- Lashing point on a cargo deck's railings. Crews with gloves throw on rope loops or clip in strap hooks.
- It sits on the side of an upright post of 30 mm square steel tube with a 1.5 mm wall, between two rails that leave 190 mm of height. Its foot is 60 mm above the lower rail; at one of the six posts it is 75 mm, on top of a gusset.
- It must lie within the railing's thickness, so that it catches neither cargo nor people.
- Pull: up to 1 kN in any direction, also square to the railing.
- Six per vehicle, 1,200 a year.
- Always outdoors.

A flat plate standing in the railing's plane stays inside the 30 mm tubes. I cut it by laser from 5 mm S235 and weld it along a 68 mm edge to a pad on the post; there is nothing to bend or machine.

The hard case is a pull square to the plate. From the slot's far edge the lever to the weld is 31 mm: 1,000 x 31 / (68 x 5²/6) = 109 MPa. A loop round the horn's foot pulls 39 mm out and gives about 138. That settles 5 mm; at 3 mm it would be about 380.

The post's wall alone is too weak for this pull. With the hook welded straight to it, the side walls, 28.5 mm apart, would take the loop's 44 N m as 1,544 N each, 9 mm from the weld. Even if 100 mm of the wall's height helps, that gives 1,544 x 9 / (100 x 1.5²/6) = 371 MPa, and S235 yields at 235. So a pad of 30 x 68 mm from the same 5 mm sheet lies between hook and post, welded to the post all round. The long welds carry the pull into the side walls, and fill the grooves over the tube's rounded corners, so that they stay within its 30 mm; the short ones keep water out. It sees 1,000 x 44 / 2 / (68 x 5²/6) = 78 MPa.

An 18 x 26 mm slot takes strap hooks, with 14 mm of metal outside it. Above, a 12 mm wide horn rises 22 mm and stands 38 mm from the post, which leaves room for a rope loop. The loop has to sit at the horn's foot, since the tip would bend under a sideways pull. A loop that is pulled upward slides off the horn, so lashings that rise from the hook must go into the slot. The post with the gusset sets the horn's height: there 190 - 75 - 90 leaves 25 mm above it, through which a loop goes on. A horn of 47 mm would touch the upper rail. The lower outer corner has a 20 mm radius, and the horn's corners 5 mm.

The model, in build123d, has hook and pad as one piece:

```python
"""Rail hook."""

from build123d import *

HOOK_T = 5
PAD = (HOOK_T, 68, 30)  # between hook and post, whose face lies at X = 0


def outline(points, radius=0):
    with BuildSketch() as shape:
        Polygon(*points, align=None)
        if radius:
            fillet(shape.vertices(), radius)
    return Sketch([f if f.normal_at().Z > 0 else -f for f in shape.faces()])


shape = outline([(PAD[0], 0), (50, 0), (50, 90), (38, 90), (38, 68), (PAD[0], 68)])
with BuildPart() as hook:
    with BuildSketch() as face:
        add(shape)
        fillet(face.vertices().sort_by_distance((50, 0))[0], 20)
        fillet(face.vertices().filter_by_position(Axis.Y, 60, 120).filter_by_position(Axis.X, 30, 60), 5)
        with Locations((27, 30)):
            SlotOverall(26, 18, rotation=90, mode=Mode.SUBTRACT)
    extrude(amount=HOOK_T)
    with Locations((PAD[0] / 2, PAD[1] / 2, HOOK_T / 2)):  # carries a sideways pull into the post's side walls
        Box(*PAD)

result = hook.part
```
